- Shades a camera housing's top and outer side from sun and keeps rain off them. Air must move under it. One pattern should serve the left and the right camera.
- Datum: the housing's centre, which is also on its tilt axis; y runs along the housing, x outward.
- Housing: 98 mm wide, 106 high, 14 mm corner radius. With its end plates it reaches y = ±88.
- Two ribs, 10 mm wide and 4 high, run along the middle of the top and of the outer side. Each has M3 threads at y = ±54, 5.5 mm deep.
- It tilts with the housing: stay within 150 mm of the tilt axis. The head's fixed middle begins at x = -70, and its round barrel, 100 mm across on the tilt axis, at -51.
- A hand may press a free edge with 50 N.
- 120 a year, outdoors in part.

Two sides need cover and the ribs already give the air gap, so a single bent sheet is enough. It is 1.5 mm 5052, laser-cut, rolled to an inner radius of 16 mm, tumbled and powder coated. The radius keeps at least the ribs' 4 mm of air round the housing's corner.

The hood is 190 mm long and stands 7 mm past the end plates at each end. It is the same front and rear, so turned end for end it fits the other camera. Its farthest corner swings at 112 mm from the tilt axis.

Over the top it runs inward to x = -46, short of the head's middle. Down the side it stops 34 mm below the centre. The free corners are rounded by 6 and 14 mm, because people reach for them.

A 50 N press on the inner edge bends the sheet 41 mm from the rib. If only 60 mm of its length helps, that is 91 MPa, about half of yield.

CAD program (OpenSCAD, mm):

```openscad
// Hood.

$fn = 96;

CLEAR_3 = 3.4;
POD_W = 98;
POD_H = 106;
POD_RIB_H = 4;
HOOD_T = 1.5;
HOOD_R = 16;
HOOD_L = 190;
HOOD_INNER_X = -46;
HOOD_LOW_Z = -34;
HOOD_SCREW_Y = 54;
EPS = 0.01;

// Inner faces of the sheet
x = POD_W / 2 + POD_RIB_H;
z = POD_H / 2 + POD_RIB_H;

function arc(centre, r, from, to, steps = $fn / 4) =
    [for (i = [0:steps]) let (a = from + (to - from) * i / steps)
        centre + r * [cos(a), sin(a)]];

// The section of a bent sheet, with its inner bend radius.
module bent(thickness, radius) {
    centre = [x - radius, z - radius];
    polygon(concat(
        [[HOOD_INNER_X, z], [HOOD_INNER_X, z + thickness]],
        arc(centre, radius + thickness, 90, 0),
        [[x + thickness, HOOD_LOW_Z], [x, HOOD_LOW_Z]],
        arc(centre, radius, 0, 90)
    ));
}

// Cuts a sheet corner at the origin to a radius; the sheet lies on z = 0.
module corner_cut(r) {
    translate([0, 0, -EPS])
        linear_extrude(HOOD_T + 2 * EPS)
            difference() {
                translate([-EPS, -EPS]) square(r + EPS);
                translate([r, r]) circle(r);
            }
}

module drill(d, depth) {
    translate([0, 0, -EPS]) cylinder(d = d, h = depth + 2 * EPS);
}

module hood() {
    difference() {
        rotate([90, 0, 0])
            linear_extrude(HOOD_L, center = true)
                bent(HOOD_T, HOOD_R);

        for (side = [0, 1]) mirror([0, side, 0]) {
            translate([HOOD_INNER_X, -HOOD_L / 2, z]) corner_cut(6);
            translate([x, -HOOD_L / 2, HOOD_LOW_Z]) rotate([90, 0, 90]) corner_cut(14);

            translate([0, HOOD_SCREW_Y, z]) drill(CLEAR_3, HOOD_T);
            translate([x, HOOD_SCREW_Y, 0]) rotate([0, 90, 0]) drill(CLEAR_3, HOOD_T);
        }
    }
}

hood();
```
